The evaporator of a water chiller is a stack of 316 steel plates, joined with copper filler in a furnace at about 1,100 °C. This part leads refrigerant from a copper pipe into the stack, and passes through the furnace with it.

- Cover plate: 3 mm thick with an 18.1 mm hole. Its outer face is the datum.
- Pipe: 9.52 mm outside, 0.8 mm wall, on the hole's axis and square to the cover. Its end lies 5 mm out from the datum. It is torch-brazed in later.
- Room: 10 mm of foam on the cover leaves a 24 mm hole round the part. A pipe tee begins 23 mm out.
- Contents: R410A at up to 26 bar, near 0 °C.
- Quantity: 2,000 a year.

Copper would suit the pipe, but it would melt in a furnace hot enough to flow copper filler. The nozzle is therefore 316, like the plates, and being round throughout it is turned from bar.

An 18 mm spigot centres it in the cover. A 23 mm flange stops it on the outer face and gives the filler a second surface. At 26 bar the refrigerant pushes outward with 2.6 × 254 = 660 N. The flange's 158 mm² ring alone would carry that at 4.2 MPa.

The socket is 9.62 mm wide, which leaves 0.05 mm all round for filler, and 11 mm deep, with its floor 5 mm from the cover. Its 1.5 mm wall carries 2.6 × 9.62 / 3 = 8.3 MPa, and so slim a neck heats quickly under the torch. The nozzle ends 16 mm out, so 7 mm of pipe stays bare before the tee for flame and filler rod. Behind the socket the bore equals the pipe's, 7.92 mm.

The model, in CadQuery:

```python
"""Feed nozzle."""

import cadquery as cq

COVER_T = 3
NOZZLE_L, NOZZLE_STOP = 16, 5
LIQUID = (9.52, 0.8, 20)
BRAZE_GAP = 0.1

size = LIQUID
spigot = 18

d, wall, _ = size
socket, outer = (d + BRAZE_GAP) / 2, spigot / 2 + 2.5

# A profile (radius, height) revolved about the axis
result = (
    cq.Workplane("XZ")
    .polyline([
        (d / 2 - wall, 0.2 - COVER_T),
        (spigot / 2 - 0.3, 0.2 - COVER_T),
        (spigot / 2, 0.5 - COVER_T),
        (spigot / 2, 0),
        (outer, 0),
        (outer, 3),
        (socket + 1.5, 6),
        (socket + 1.5, NOZZLE_L),
        (socket + 0.4, NOZZLE_L),
        (socket, NOZZLE_L - 0.4),
        (socket, NOZZLE_STOP),
        (d / 2 - wall, NOZZLE_STOP),
    ])
    .close()
    .revolve(360, (0, 0), (0, 1))
)
```
